- Holds a 3 g lithium pouch cell under a circuit board in a toy aircraft and keeps it from rattling.
- Datum: centre of the pouch's top face. The pouch body is 15 by 15 mm, with rounded long edges.
- The board's underside is 1.8 mm above that face. Electronic parts on it stand down by up to 0.6 mm.
- The pouch thickens as it ages and must be free to do so.
- The cell is attached to the board before both go into the shell, so it hangs from the board for a while.
- Falls of 1 m; indoor use.
- Yearly need: 200,000.

The gap has to be filled now and still give way later, which calls for soft foam. At 2.5 mm free thickness it is squeezed to 1.8 mm, or 28%, and presses the cell down onto its floor. Over the tallest parts 1.2 mm remains, a squeeze of 52%, so the foam can still yield as the pouch swells.

Adhesive on both faces lets the cell hang from the board during assembly. The pad is 13 mm square, 1 mm inside the pouch body on every side, so no sticky edge reaches past its sides. Its corners have a 1 mm radius. A flat outline like this is die cut from adhesive strip in one stroke.

The model, in CadQuery:

```python
"""Foam pad. Adhesive on both faces: it covers the pouch's flat top, presses it onto the shell's floor and gives as it swells"""

import cadquery as cq

PAD_L, PAD_W, PAD_T, PAD_CORNER_R = 13, 13, 2.5, 1  # fitted, it is squeezed by 28%; drawn at its free thickness, up from the pouch's top face at z = 0

result = (
    cq.Workplane("XY")
    .rect(PAD_L, PAD_W)
    .extrude(PAD_T)
    .edges("|Z")
    .fillet(PAD_CORNER_R)
)
```
